A feed mixer counts its shaft's turns to notice a jam. A star-shaped steel disc on the shaft's end passes an inductive switch, and this part holds that switch on the hopper's wall. 60 a year.

Datum: the middle of the switch's sensing face; "back" is away from the disc.

- The switch is 40 mm long, 26 wide and 12 thick. Its two M4 screws sit 20 mm back, 8 mm either side of the centre line.
- The wall is parallel to that line, 64.5 mm to one side. A cover stands 43 mm to the other.
- The gap to the disc is 2 mm, and must be adjustable by a few millimetres.
- No metal of the holder beside the sensing face.
- The wall shakes as the mixer runs.

The gap is small and the wall shakes, so the holder has to be stiff rather than strong. I use a flat 6 mm plate of 304, lasered and welded to the stainless wall on edge.

It is 40 mm wide at its free edge and widens to 92 mm at the wall, which gives a long weld where the bending is greatest.

The plate begins 8 mm behind the sensing face, so the switch sees the disc and not its own holder. Past the centre line it runs on for 18 mm. That leaves almost 8 mm of plate outside the outer screw, and 25 mm to the cover.

The screws go through 4.5 mm slots, which let the switch move 3 mm either way from the middle. That sets the 2 mm gap after welding, with no machining.

The part in FreeCAD (millimetres):

```python
"""Sensor fin. x runs back from the sensing face and y towards the wall; z = 0 is the face that the switch lies on, so the brief's datum is at z = 6."""

import FreeCAD as App
import Part
from FreeCAD import Vector

SWITCH_SCREWS = [(20, -8), (20, 8)]
HOPPER_X = 480
WALL_T = 2.5
WALL_X = HOPPER_X + WALL_T
PAD_T = 6
SHAFT_ENDS = (-545, 585)
STAR_T = 4
CLEAR = {3: 3.2, 4: 4.5, 5: 5.5, 6: 6.6, 8: 9, 10: 11, 12: 13.5, 16: 17.5, 20: 21}
THROUGH = 3000


def pad(wire, z0, z1):
    """Extrudes a closed wire in the XY plane from z0 to z1."""
    face = Part.Face(wire)
    face.translate(Vector(0, 0, z0))
    return face.extrude(Vector(0, 0, z1 - z0))


def slab(outline, z0, z1):
    points = [Vector(x, y, 0) for x, y in outline]
    return pad(Part.makePolygon(points + points[:1]), z0, z1)


def oblong(d, between, z0, z1, at):
    x, y = at
    r = d / 2
    left = x - between / 2
    right = x + between / 2
    wire = Part.Wire([
        Part.LineSegment(Vector(left, y - r, 0), Vector(right, y - r, 0)).toShape(),
        Part.Arc(Vector(right, y - r, 0), Vector(right + r, y, 0), Vector(right, y + r, 0)).toShape(),
        Part.LineSegment(Vector(right, y + r, 0), Vector(left, y + r, 0)).toShape(),
        Part.Arc(Vector(left, y + r, 0), Vector(left - r, y, 0), Vector(left, y - r, 0)).toShape(),
    ])
    return pad(wire, z0, z1)


def slots(d, between, at):
    return [oblong(d, between, -THROUGH, THROUGH, p) for p in at]


reach = -SHAFT_ENDS[0] + STAR_T / 2 - WALL_X
piece = slab([(8, -18), (48, -18), (100, reach), (8, reach)], -PAD_T, 0)
for slot in slots(CLEAR[4], 6, SWITCH_SCREWS):  # to set the switching gap
    piece = piece.cut(slot)

result = piece
Part.show(result)
```
